A robot's camera head is turned left and right by hand on a post, and this part is the post's bearing on the mast. The origin is where the post's axis meets the underside of its 11 mm collar, z up. The post is 5.96 mm thick and ends at z -19.65 in an M3 thread, closed by a 7 mm washer and a button screw; a wave spring under the collar, 0.6 mm high when pressed, gives the friction. The mast's flat strip lies 6 mm to one side of the axis, with M3 screws through it 11 mm behind the axis at z -7.6 and -20.6. If the robot rolls over, 46 N push sideways on the head at z 55. Outdoor use, 400 a year.

The bearing has to be stiff and keep its friction, so I give the post a long plain hole in a milled 6061-T6 block, anodised against weather.

The block is 24 mm high. Its 6 mm hole guides the post over 19 mm, with 0.04 mm of play. In a roll-over the moment about the hole's middle is 46 x 65 = 3.0 N m. Spread over the hole's length that is about 240 N on each half, or 4 MPa on average.

From below, an 8 mm counterbore 5 mm deep takes washer and screw, so nothing sticks out. Its ceiling lies 0.05 mm above the post's foot; the wave spring pulls the washer up against it, and the post turns with even friction.

Toward the screws the block thins to a 4.6 mm lug, enough for one and a half diameters of M3 thread. The rest of that side is cut away.

The model, in CadQuery:

```python
"""Pan block, in the mast's frame: the post's axis stands at x 28, y -55, and the underside of its collar, the brief's origin, is at z 124.6."""

import cadquery as cq

STRIP_Y = -49
PAN_X, PAN_Y, PAN_BOTTOM, PAN_TOP, PAN_SCREWS = 28, -55, 100, 124, [(17, 104), (17, 117)]

block = (
    cq.Workplane("XY", origin=(0, 0, PAN_BOTTOM))
    .polyline([(13, STRIP_Y), (36, STRIP_Y), (36, PAN_Y - 6.5), (22, PAN_Y - 6.5), (21, STRIP_Y - 4.6), (13, STRIP_Y - 4.6)])
    .close()
    .extrude(PAN_TOP - PAN_BOTTOM)
)
for x, y, radius in [(36, PAN_Y - 6.5, 2), (22, PAN_Y - 6.5, 4), (21, STRIP_Y - 4.6, 3.1), (13, STRIP_Y - 4.6, 1)]:
    corner = cq.selectors.NearestToPointSelector((x, y, (PAN_BOTTOM + PAN_TOP) / 2))
    block = block.edges("|Z").edges(corner).fillet(radius)

block = block.faces("<Z").workplane(origin=(PAN_X, PAN_Y, PAN_BOTTOM)).cboreHole(6, 8, 5)

screws = cq.Workplane("XZ", origin=(0, STRIP_Y, 0)).pushPoints(PAN_SCREWS).circle(3 / 2).extrude(8)

result = block.cut(screws)
```
